Half of one phase in a two-phase stepper motor consists of two coils on poles 90° apart, which must form opposite magnetic poles. At 1.8 A each coil should give about 55 ampere-turns, and the two together may have 1.1 Ω cold. The insulated poles are 6.3 mm wide and 44.6 mm long, and the winding room runs from 15.35 to 18.25 mm from the motor's axis. The other phase's coils sit on the poles between, 45° away, and a winding nozzle must still pass.

The connection between the two coils runs ahead of the 43 mm stack, outside 1 mm pins on a 34.5 mm circle, and stays within 5.5 mm of the iron. It crosses the other phase's connection there. Both free ends are soldered to a board whose top lies 4.6 mm behind the stack and whose edge is 17.2 mm from the axis. A year's motors take 400,000 pairs.

With 1.8 A, 55 ampere-turns need 30.5 turns. I use 0.4 mm enamelled copper, wound in place as one unbroken wire for both coils, so only two ends need soldering. The pair takes about 6.75 m: 0.0172 × 6.75/0.126 = 0.92 Ω.

The turns lie in six rows and six layers at 0.44 mm pitch. Six layers leave about 1.4 mm between neighbouring coils at their closest. A seventh would leave about 0.6 mm, too tight for a nozzle with this wire inside it.

Each coil starts at the outer end of its pole and grows away from the iron. The half turn lets the wire leave the first coil at the front, where the link is, while both free ends stay at the rear with the board. The second coil is wound the other way round, which gives the opposite pole.

The link is one quarter circle behind the pins. It falls from 5.2 to 4.05 mm ahead of the stack on its way, so that the two phases' links run one above the other with about 0.13 mm between their enamel. Only where one link rises from its coil, a wire's pitch inside the other, do they touch, enamel to enamel, as neighbouring turns do.

The part in build123d (millimetres):

```python
"""Coil pair. Two coils, their link and both ends: one unbroken wire.
Z is the motor's axis: z = 0 is the middle of the stack, and +Z leads to the rear, where the board is."""

from math import cos, radians, sin
from build123d import *

length = 60
cap = 8.5
stack = length - 2 * cap
poles = 8
pole_angle = 360 / poles
liner = 0.8
rim_h = 3.8
wire_d = 0.4
wire_pitch = 0.44  # over the enamel, which isn't drawn
layers = 6
rows = 6
first_row = 15.55
coil_side = 3.15  # from the pole's middle to the first layer, just over the sleeve
wire_bend = 0.55
entry_at = first_row + (rows - 0.5) * wire_pitch  # a coil begins between its last row and the rim
link_h = (5.2, 4.05)  # a link falls on its way, so that the two phases pass each other
link_lead = 0.6  # from a pole's middle to where a link rises or dives
wire_end_side = 4.9  # from the pole's middle to where a wire's end comes over the board's edge
wire_end_at = 14.7
board_t = 0.8
board_top = rim_h + board_t
X, Y, Z = Vector(1, 0, 0), Vector(0, 1, 0), Vector(0, 0, 1)


def along_pole(row, layer, side):
    return (Vector(first_row + row * wire_pitch, side * (coil_side + (layer + 0.5) * wire_pitch), 0), Z * side, wire_bend + layer * wire_pitch)


def across_pole(row, layer, end, bend=None):
    return (Vector(first_row + row * wire_pitch, 0, end * (stack / 2 + liner + (layer + 0.5) * wire_pitch)), Y * -end, bend or wire_bend + layer * wire_pitch)


def coil_legs():
    """A coil that begins at -Z beside the rim and grows from the pole outward. It moves on by a row across that end, and climbs a layer across the other."""
    row, legs = rows, []
    for layer in range(layers):
        way, last_row = (1, rows - 1) if layer % 2 else (-1, 0)
        while row != last_row:
            row += way
            legs += [across_pole(row - way / 2, layer, -1), along_pole(row, layer, 1), across_pole(row, layer, 1), along_pole(row, layer + (row == last_row), -1)]
    return legs


def mirrored(legs, y, z):
    """Each -1 mirrors the coil once, and so reverses the sense in which it is wound."""
    return [(*(Vector(v.X, y * v.Y, z * v.Z) for v in (at, way)), bend) for at, way, bend in legs]


def pair_legs():
    """Half a phase, from pad to pad: the coil on +X, then the one on -Y, wound the other way round.
    The link leads from the first coil's outer layer, behind two front pins, to the second coil's innermost layer."""
    coil = coil_legs()[:-2]  # leaves by the other end of the stack
    last_row, link_row = rows - 1, rows - 1.5
    on_board, outer_layer = stack / 2 + board_top + wire_d / 2, across_pole(last_row, layers - 1, 1)[0].Z
    high, low = (-stack / 2 - h for h in link_h)
    from_pad = [(Vector(wire_end_at, wire_end_side, on_board), X, wire_bend), (Vector(entry_at, wire_end_side, 0), -Z, wire_bend),
                (Vector(entry_at, 0, outer_layer), -Y, wire_bend), (Vector(entry_at, 0, 0), -Z, wire_bend)]
    to_pad = [(Vector(first_row + last_row * wire_pitch, wire_end_side, 0), Z, wire_bend), (Vector(wire_end_at, wire_end_side, on_board), -X, 0)]
    # A link is one quarter bend
    to_link = [(Vector(first_row + link_row * wire_pitch, link_lead, 0), -Z, wire_bend), (Vector(entry_at, 0, high), -Y, entry_at)]
    from_link = [(Vector(entry_at, 0, low), -Y, wire_bend), (Vector(entry_at, -link_lead, 0), Z, wire_bend)]
    coils = [from_pad + mirrored([*coil, across_pole(link_row, layers, 1, wire_bend)], -1, -1) + to_link,
             from_link + mirrored([*coil, across_pole(last_row, layers - 1, 1, wire_bend)], -1, 1) + to_pad]
    return [(*(v.rotate(Axis.Z, -2 * k * pole_angle) for v in (at, way)), bend) for k, legs in enumerate(coils) for at, way, bend in legs]


def pair_runs():
    """The wire's straight runs (start, end), between its bends."""
    legs = pair_legs()
    ends = [legs[0][0]]
    for (a, coming, bend), (b, going, _) in zip(legs, legs[1:]):
        ends += [a + coming * ((b - a).dot(coming) - bend), b + going * ((a - b).dot(going) + bend)]
    ends.append(legs[-1][0])
    return list(zip(ends[0::2], ends[1::2]))


runs = pair_runs()
edges = [Edge.make_line(*runs[0])]
for (before, start), (end, after) in zip(runs, runs[1:]):
    coming, going = (start - before).normalized(), (after - end).normalized()
    bend = (end - start).dot(coming)
    rise = end - start - (coming + going) * bend
    if rise.length < 0.01:
        edges.append(Edge.make_tangent_arc(start, coming, end))
    else:
        parts = min(5, int(bend / rise.length) + 1)
        helix = [start + (coming * sin(radians(a)) + going * (1 - cos(radians(a)))) * bend + rise * a / 90 for a in range(0, 91, 90 // parts)]
        edges.append(Edge.make_spline(helix, tangents=[coming, going], scale=False))
    edges.append(Edge.make_line(end, after))
with BuildPart() as part:
    with BuildSketch(Plane(runs[0][0], z_dir=X)):
        Circle(wire_d / 2)
    sweep(path=Wire(edges))

result = part.part
```
